- One of four uprights under a 900 x 600 optical board. The same part must suit every corner.
- Datum: centre of the lower end. The board's rubber pad sits at height 760.
- Rails butt against two adjacent faces. At height 140, each face takes one rail 40 square, its axis 20 outward of centre. At 740, one face takes the same and the other a rail 80 wide, with screws 20 either side of centre.
- Each rail screw is an M8 with a head 14 across and 4.4 high, on a plate 17 wide and 2.5 thick, and pulls the rail against the leg. Rails arrive from above with these fitted; a 5 mm hexagon key tightens them afterwards.
- Below: a plate 80 square, held by four M8 screws on a 40 square that reach 16.5 up. A central M16 stud rises to 75.
- Load 1,600 N down on the top, and up to 320 N more from the rails at 140. Indoor air.
- 1,200 a year.

The rails must slide in from above and still be clamped anywhere, which calls for undercut slots open at the top. An 80 x 80 T-slot extrusion in anodised 6063-T6 has two on each face, 40 apart, so the slots need no machining. It is sawn to 760.

Behind its 4.5 lips each slot opens to 20, then narrows to a floor 12.2 deep. Plate and head end at 4.5 + 2.5 + 4.4 = 11.4, and the head is domed, so they fit.

Key holes of 7 run right across the leg in both directions: one at 140 and two at 740. One upper hole is spare at any corner, and that makes the four legs identical.

The four core holes are tapped M8, 22 deep, at the lower end for the plate's screws. The hollow between them is 24.4 across, so the M16 stud passes. The open upper edges are broken 0.3. At 1,600 N over the 1,650 mm² or so left at the upper key holes, the stress is about 1 N/mm²; the section is there for stiffness and the joints.

The part in FreeCAD (millimetres):

```python
"""Leg."""

import math

import FreeCAD as App
import Part
from FreeCAD import Vector

MODULE, PROFILE_R, EDGE_R = 40, 3, 0.8
SLOT, LIP, SLOT_DEPTH = 8.2, 4.5, 12.2
SLOT_INSIDE, SLOT_SIDE = 20, 7.5  # width under the lips, and the depth at which it narrows
CORE_BORE, WEB, CORNER_VOID = 6.8, 2.8, 5
LEG_L = 760
LEG_CHAMFER = 0.3
RAIL_LEVELS = (140, LEG_L - MODULE / 2)  # rail axes above the leg's lower end
KEY_HOLE = 7
SCREW = 8
TAP_DEPTH = 22
LEG_CORES = [Vector(x, y, 0) for x in (-MODULE / 2, MODULE / 2) for y in (-MODULE / 2, MODULE / 2)]


def rounded(corners):
    """A closed wire with corners (x, y, radius)."""
    arcs = []
    for i, (x, y, r) in enumerate(corners):
        corner = Vector(x, y, 0)
        before = corners[i - 1]
        after = corners[(i + 1) % len(corners)]
        a = (Vector(before[0], before[1], 0) - corner).normalize()
        b = (Vector(after[0], after[1], 0) - corner).normalize()
        half = a.getAngle(b) / 2
        reach = r / math.tan(half)
        middle = corner + (a + b).normalize() * (r / math.sin(half) - r)
        arcs.append((corner + a * reach, middle, corner + b * reach))
    edges = []
    for i, arc in enumerate(arcs):
        edges.append(Part.LineSegment(arcs[i - 1][2], arc[0]).toShape())
        edges.append(Part.Arc(*arc).toShape())
    return Part.Wire(edges)


def all_round(side):
    """The corners of one side, repeated on all four sides."""
    corners = []
    for _ in range(4):
        corners += side
        side = [(y, -x, r) for x, y, r in side]
    return corners


def profile():
    """The extruded section, two modules across and high."""
    face = MODULE
    floor = SLOT_INSIDE / 2 - (SLOT_DEPTH - SLOT_SIDE)
    slot = [(floor, -SLOT_DEPTH), (SLOT_INSIDE / 2, -SLOT_SIDE), (SLOT_INSIDE / 2, -LIP), (SLOT / 2, -LIP), (SLOT / 2, 0)]
    slot = [(-x, y) for x, y in slot[::-1]] + slot
    neck = (MODULE - SLOT_INSIDE) / 2 - WEB

    side = [(-face, face, PROFILE_R)]
    for centre in (-MODULE / 2, MODULE / 2):
        side += [(centre + x, face + y, EDGE_R) for x, y in slot]
    wires = [rounded(all_round(side))]

    # the hollow between the cores
    hollow = [(SLOT_DEPTH, -SLOT_DEPTH - WEB / 2), (neck, -SLOT_SIDE - WEB / 2), (neck, -LIP)]
    hollow = [(-x, y) for x, y in hollow] + hollow[::-1]
    side = [(-SLOT_DEPTH, SLOT_DEPTH, EDGE_R)] + [(x, face + y, EDGE_R) for x, y in hollow]
    wires.append(rounded(all_round(side)))

    near, far = face - 1.5 * CORNER_VOID, face - CORNER_VOID / 2
    for sx in (-1, 1):
        for sy in (-1, 1):
            void = [(near, near), (far, near), (far, far), (near, far)]
            wires.append(rounded([(sx * x, sy * y, EDGE_R) for x, y in void]))

    for core in LEG_CORES:
        wires.append(Part.Wire(Part.makeCircle(CORE_BORE / 2, core)))
    return Part.makeFace(wires, "Part::FaceMakerBullseye")


KEY_HOLES = [(MODULE / 2, RAIL_LEVELS[0]), (MODULE / 2, RAIL_LEVELS[1]), (-MODULE / 2, RAIL_LEVELS[1])]

leg = profile().extrude(Vector(0, 0, LEG_L))
top = max(leg.Faces, key=lambda f: f.CenterOfMass.z)
leg = leg.makeChamfer(LEG_CHAMFER, top.OuterWire.Edges)
leg = leg.cut([
    Part.makeCylinder(KEY_HOLE / 2, 2 * MODULE, Vector(-MODULE, slot, z), Vector(1, 0, 0))
    for slot, z in KEY_HOLES
])
leg = leg.cut([
    Part.makeCylinder(KEY_HOLE / 2, 2 * MODULE, Vector(slot, -MODULE, z), Vector(0, 1, 0))
    for slot, z in KEY_HOLES
])
leg = leg.cut([Part.makeCylinder(SCREW / 2, TAP_DEPTH, core) for core in LEG_CORES])

result = leg
Part.show(result)
```
